Two lead batteries stand side by side in a drawer of a small vehicle and must not lift or shift when it brakes or crosses floor joints. Design the bar that holds them down.

Datum: the middle of the pair, z = 0 on the batteries' tops; x across both batteries; mm.

- The drawer's ends rise to z 4 and have M5 threads at x ±161.
- A foam pad, 220 × 40 × 6, is glued under the bar and presses on both batteries, squeezed to 4. This takes about 450 N.
- Terminals stand at y ±95 with rubber boots 20 across; keep well clear of them.
- A sensor's bar crosses at z 20.
- Battery fumes and some damp; it must not rust.
- Comes off with one hex key.
- 200 a year.

Held only at its ends, the bar is a beam over 322 mm. The pad's 450 N, spread over 220 mm, bends it with about 24 N m. A flat 2 mm strip of the same width would reach some 700 MPa and fold. Turning up both edges makes a channel 50 mm wide and 12 mm high, which sees about 160 MPa, and gives roughly a millimetre in the middle.

It is laser-cut from 2 mm galvanised sheet and bent twice. The zinc is already on and also protects the thin cut edges, so no coating follows.

The web is wide enough for the 40 mm pad and far from the terminals. The flanges point up, away from the batteries, and end at z 16, below the sensor's bar. They also shield the screw heads.

At 342 mm long, it covers the drawer's ends. Two 5.5 mm holes take the M5 screws, which pull it flat onto those ends, so the pad's squeeze is always the same.

CAD program (build123d, mm):

```python
"""Battery clamp. Here z = 0 is the bar's underside, which lies at z 4 in the brief."""

from build123d import *

THIN = 2
BATTERY = (138, 229, 208)
PAD, PAD_SQUEEZED = (220, 40, 6), 4
BATTERY_STOP = (PAD[0], 60, 5)  # a flat stop inside each end of the drawer, 5 thick, with foam between it and the battery
TRAY_X = BATTERY[0] + PAD_SQUEEZED + BATTERY_STOP[2]
TRAY_LIP = 24
CLAMP_X = TRAY_X + 14
CLAMP_W = 50
CLAMP_H = 12
CLEAR = {3: 3.4, 4: 4.5, 5: 5.5, 6: 6.6, 8: 9}


def grid(dx, dy, x=0, y=0):
    """The corners of a rectangle about x, y; its two ends if one side is 0."""
    return [(x + i, y + j) for i in sorted({-dx / 2, dx / 2}) for j in sorted({-dy / 2, dy / 2})]


def folded(points, t, r, plane=Plane.XY):
    """The section of a folded sheet: one face runs through the points, the metal lies to their left, r is the inside radius."""
    face = [Vector(*p) for p in points]
    ways = [(b - a).normalized() for a, b in zip(face, face[1:])]
    left = [Vector(-w.Y, w.X) for w in ways]
    back = [face[0] + left[0] * t, *(p + (m + n) * (t / (1 + m.dot(n))) for p, m, n in zip(face[1:], left, left[1:])), face[-1] + left[-1] * t]
    with BuildSketch(plane) as section:
        Polygon(*face, *back[::-1], align=None)
        for p, q, u, v in zip(face[1:], back[1:], ways, ways[1:]):
            inside, outside = (q, p) if u.cross(v).Z > 0 else (p, q)
            fillet(section.vertices().sort_by_distance(outside)[0], r + t)
            fillet(section.vertices().sort_by_distance(inside)[0], r)
    return section.sketch


def drill(places, d, depth=None):
    with Locations(*places):
        Hole(d / 2, depth)


half = CLAMP_W / 2
with BuildPart() as clamp:
    extrude(folded([(-half, CLAMP_H), (-half, 0), (half, 0), (half, CLAMP_H)], THIN, THIN, Plane.YZ), amount=TRAY_X + TRAY_LIP, both=True)
    drill(grid(2 * CLAMP_X, 0), CLEAR[5])

result = clamp.part
```
